Along the back of a driverless truck we want a bumper that trips a switch wherever something touches it. It comes in two halves, left and right of a scanner; design one half, 40 a year.

Three sprung plunger switches carry it, at 200, 1,240 and 1,560 from the truck's middle, all at one height. Their 14 mm plungers end in one plane, have M6 threads 12 deep and 10 mm of travel. The scanner's bracket reaches 65 from the middle, and the truck's corner is at 1,650. The bar and its fastenings may stand out at most 18 from the plungers' ends, as the aisle is tight.

A push of 50 N midway between two switches must not use up the travel by bending alone. Keep it light, since the plungers also carry its weight. Indoors, with metal dust.

The long span, 1,040 between the first two switches, decides the section. Flat bar of 30 × 12 has I = 30 × 12³/12 = 4,320 mm⁴. In aluminium, 50 N at mid-span bows it 50 × 1,040³ / (48 × 69,000 × 4,320) = 3.9 mm, which leaves 6 of the travel to work the switches.

At 1,540 long it weighs 1.5 kg. Steel of the same size would hang 4.4 kg on three slim plungers. 6061-T6 also needs no paint.

The bar runs from 80 to 1,620, so it clears the scanner's bracket by 15 and covers the back almost to the corner. It is sawn from stock and drilled with three 6.6 holes. An M6 × 20 screw through 12 mm leaves 8 in the plunger's thread.

The model, in CadQuery:

```python
"""Back contact bar."""

import cadquery as cq

BAR_Z = 235
BAR_T = 12
BAR_H = 30
BAR_END = 1620
BACK_PLUNGERS = (-1560, -1240, -200, 200, 1240, 1560)
BACK_BAR_GAP = 80

y0 = BACK_BAR_GAP
y1 = BAR_END
plungers = BACK_PLUNGERS[3:]

result = (
    cq.Workplane("XY")
    .moveTo((y0 + y1) / 2, BAR_Z)
    .rect(y1 - y0, BAR_H)
    .pushPoints([(y, BAR_Z) for y in plungers])
    .circle(6.6 / 2)
    .extrude(BAR_T)
)
```
